The sprung drive unit of an AGV slides up and down on two upright posts. This part guides it on one post and ends its travel. Heights are above the chassis floor plate, which lies 256 mm over the ground.

- Post: 31.75 mm diameter, from 7 to 303 mm.
- A fixed cap sits at 303 mm. From rest the unit may drop 15 mm and rise 8 mm; the part stops it against floor plate and cap.
- The unit's steel plate, 15.9 mm thick, has its underside at 76 mm.
- A coil spring of 68 mm inside diameter stands on that plate, round the part.
- Two lined bushes run on the post: 35.72 mm outside, 19.05 mm long. Both must stay on it throughout.
- The tyre pushes level at the ground with up to 2.7 kN, shared by two posts.
- When the AGV is laden, a plunger midway between the posts, but 132 mm behind them, also presses down on the unit's plate with up to 2.6 kN.
- 400 a year.

Travel fixes the length: 303 − 15 − 8 = 280 mm, so the ends themselves are the stops. Drawn S355 tube, 47.6 mm outside with a 6.35 mm wall, is sawn to that, bored at both ends and welded into the unit's plate. It leaves 10 mm to the spring all round.

The tyre pushes far below the guide, so the bushes go as far apart as they can. The upper one is flush with the end. The lower one sits 8 mm in, because at full drop the sleeve reaches below the post's foot and a flush bush would run off it. Their middles are 253 mm apart.

With 1.35 kN per post, the lower bush takes 1.35 x 541.5 / 253 = 2.9 kN. The plunger tilts the unit the same way when the tyre pushes forward, and its 1.3 kN per post adds 1.3 x 132 / 253 = 0.7 kN. That makes 3.6 kN, or 5.9 MPa on the bush's 31.75 x 19.05 mm.

Between the seats the 34.9 mm bore stands 1.6 mm off the post.

The model, in CadQuery:

```python
"""Guide sleeve, upright; z = 0 is its lower end, 15 mm above the floor plate at rest."""

import cadquery as cq

EDGE = 0.5  # lead-in on turned pieces
BALL_SEAT = 7
SLEEVE_D, SLEEVE_WALL, SLEEVE_L, BUSH_D, BUSH_L = 47.625, 6.35, 280, 35.72, 19.05

BUSH_Z = BALL_SEAT + 1  # the lower bush stays on the post when the wheel drops

result = (
    cq.Workplane("XY")
    .circle(SLEEVE_D / 2)
    .circle(SLEEVE_D / 2 - SLEEVE_WALL)
    .extrude(SLEEVE_L)
    .faces("<Z")
    .workplane()
    .hole(BUSH_D, BUSH_Z + BUSH_L)
    .faces(">Z")
    .workplane()
    .hole(BUSH_D, BUSH_L)
    .faces("<Z or >Z")
    .edges()
    .chamfer(EDGE)
)
```
